Please design the sealed housing for a robot's position-sensor board. It hangs under a bracket with its lid downwards, in dust and spray, and shakes with the column. 400 a year.

Datum: centre of the mounting face; X and Y along it, Z into the box (mm).
- Bracket: M5 threads at (−98, 0), (70, 38) and (70, −38).
- Board, 100 x 110 x 1.6, centred at X −42, on 8 mm standoffs with 5 mm M3 studs. They sit 45 either side of its centre in X and 50 in Y, with a fifth at X +45, Y 0.
- Six cables enter at the +X end through M12x1.5 glands, 14 across flats. Each gland must earth its cable's screen on the box.
- Lid: flat, 220 x 130, on M5 screws at (±104, ±59), over a 2.5 mm sponge cord.

The box must be tight, conductive and stiff enough to hang by its own floor. I mill it from a block of 6061-T6, 220 x 130 x 50 mm. At 400 a year that needs no die, and a folded box would have seams to seal. It is powder-coated, with threads and earthing faces masked.

The floor is 10 mm thick. The standoff threads are blind, 6 mm deep with a 7 mm core, so they open no way for water. Only the three fixing holes go through, and their screws, put in from inside, get bonded seals under their heads.

The walls are 6 mm. The pocket's corners have a 23 mm radius, which lets the cord groove pass inside the lid screws. The groove is 3 mm wide and 1.8 mm deep, so the lid squeezes the cord by 28%.

The glands stand in two staggered rows, 65 mm from first to last. In one row at 17 mm pitch they would spread over 85 mm and run deep into the rounded corners.

The part in FreeCAD (millimetres):

```python
"""Converter box."""

import FreeCAD as App
import Part
from FreeCAD import Vector

FRONT = Vector(1, 0, 0)
UP = Vector(0, 0, 1)
PITCH = {3: 0.5, 4: 0.7, 5: 0.8, 6: 1, 8: 1.25, 10: 1.5, 12: 1.75, 16: 2, 20: 2.5, 24: 3}
CLEARANCE = {3: 3.4, 4: 4.5, 5: 5.5, 6: 6.6, 8: 9, 10: 11, 12: 13.5, 16: 17.5, 20: 22, 24: 26}

RDC_L = 220
RDC_W = 130
RDC_H = 50
RDC_WALL = 6
RDC_CORNER = 23
CORD_GROOVE_W = 3
CORD_GROOVE_H = 1.8
RDC_FLOOR = 10
BOARD_X = -42
BOARD_HOLES = [(x, y) for x in (-45, 45) for y in (-50, 50)] + [(45, 0)]
RDC_LID_SCREWS = [(x, y) for x in (-104, 104) for y in (-59, 59)]
RDC_FIXINGS = [(-98, 0), (70, 38), (70, -38)]
BOARD_SOCKETS = {"data": -37, "A1": -24.5, "A2": -11, "A3": 11, "A5": 24.5, "A6": 38}  # J1 to J6, by their y
RDC_GLANDS = {name: Vector(RDC_L / 2, 13 * (k - 2.5), 17 + 20 * (k % 2)) for k, name in enumerate(BOARD_SOCKETS)}


def tap(d, depth, at):
    """A blind tapped hole going down from a point, with its core drilled two pitches deeper."""
    r = d / 2
    core = r - PITCH[d] / 2
    thread = Part.makeCylinder(r, depth + 0.1, at - UP * depth)
    drill = Part.makeCylinder(core, 2 * PITCH[d], at - UP * (depth + 2 * PITCH[d]))
    return thread.fuse(drill)


def rounded_box(length, width, height, radius, z=0):
    """A box centred on Z, with rounded upright edges."""
    block = Part.makeBox(length, width, height, Vector(-length / 2, -width / 2, z))
    upright = [e for e in block.Edges if e.BoundBox.ZLength > height / 2]
    return block.makeFillet(radius, upright)


def converter_box_pocket(z, height, grow=0):
    return rounded_box(RDC_L + 2 * (grow - RDC_WALL), RDC_W + 2 * (grow - RDC_WALL), height, RDC_CORNER + grow, z)


box = rounded_box(RDC_L, RDC_W, RDC_H, RDC_WALL)
box = box.cut(converter_box_pocket(RDC_FLOOR, RDC_H))

# cord groove
groove_z = RDC_H - CORD_GROOVE_H
groove = converter_box_pocket(groove_z, CORD_GROOVE_H + 1, (RDC_WALL + CORD_GROOVE_W) / 2)
groove = groove.cut(converter_box_pocket(groove_z - 1, CORD_GROOVE_H + 3, (RDC_WALL - CORD_GROOVE_W) / 2))
box = box.cut(groove)

RDC_BOX_CUTS = [
    # lid screws
    *[tap(5, 14, Vector(x, y, RDC_H)) for x, y in RDC_LID_SCREWS],
    # board standoffs
    *[tap(3, 6, Vector(BOARD_X + x, y, RDC_FLOOR)) for x, y in BOARD_HOLES],
    # fixing screws
    *[Part.makeCylinder(CLEARANCE[5] / 2, RDC_FLOOR, Vector(x, y, 0)) for x, y in RDC_FIXINGS],
    # cable glands
    *[Part.makeCylinder(12 / 2, RDC_WALL + 1, at, FRONT * -1) for at in RDC_GLANDS.values()],
]
for tool in RDC_BOX_CUTS:
    box = box.cut(tool)

result = box.removeSplitter()
Part.show(result)
```
